When a robot's upper arm is driven too far back, its back comes down on the sloping rear of the shoulder casting. Design the cushion between them.

Measure down the slope from its crest. A cover plate occupies the first 60 mm, and the casting ends at about 108 mm. The flat is 76 mm wide. At the stop angle the arm's back lies almost parallel to the slope and 6 mm above it, centred 85 mm from the crest. The push acts there, square to the slope, with a lever of 118 mm about the arm's axis. Drive and weight together make 200 Nm, so expect 1.7 kN. It happens only in a fault. Oil mist and workshop dirt are normal. One per robot, 1,200 a year.

The gap at the stop angle gives the thickness, 6 mm. For the area I use most of the free flat: 36 mm along the slope and 56 mm across. Centred at 85 mm, the pad runs from 67 to 103 mm, clear of the cover plate and of the casting's end. The push of 1.7 kN spreads over 36 x 56 = 2,016 mm², which is 0.84 MPa, a light load for a 90 Shore A rubber.

NBR stands the oil. Both faces are flat and nearly parallel, so a plain rectangle does the job, and a steel-rule die cuts it from 6 mm sheet with no mould. It has no holes: it is bonded to the slope, which leaves no screw head for the arm to strike. How it takes a full-speed blow is still to be tested.

The model, in build123d:

```python
"""Saddle pad. The origin is the middle of its bonded face, 85 mm down the slope from the crest; x points up the slope to the crest, z out of the casting."""

from build123d import *

MIDDLE = (0, 0)
SADDLE_PAD = (36, 56)
SADDLE_PAD_THICK = 6


def oblong(width, height, radius, at=MIDDLE):
    with BuildSketch() as sketch:
        with Locations(at):
            if 2 * radius >= min(width, height):
                SlotOverall(max(width, height), min(width, height), rotation=90 * (height > width))
            elif radius:
                RectangleRounded(width, height, radius)
            else:
                Rectangle(width, height)
    return sketch.sketch


sketch = oblong(*SADDLE_PAD, 0)
thick = SADDLE_PAD_THICK

with BuildPart() as part:
    extrude(sketch, thick)

result = part.part
```
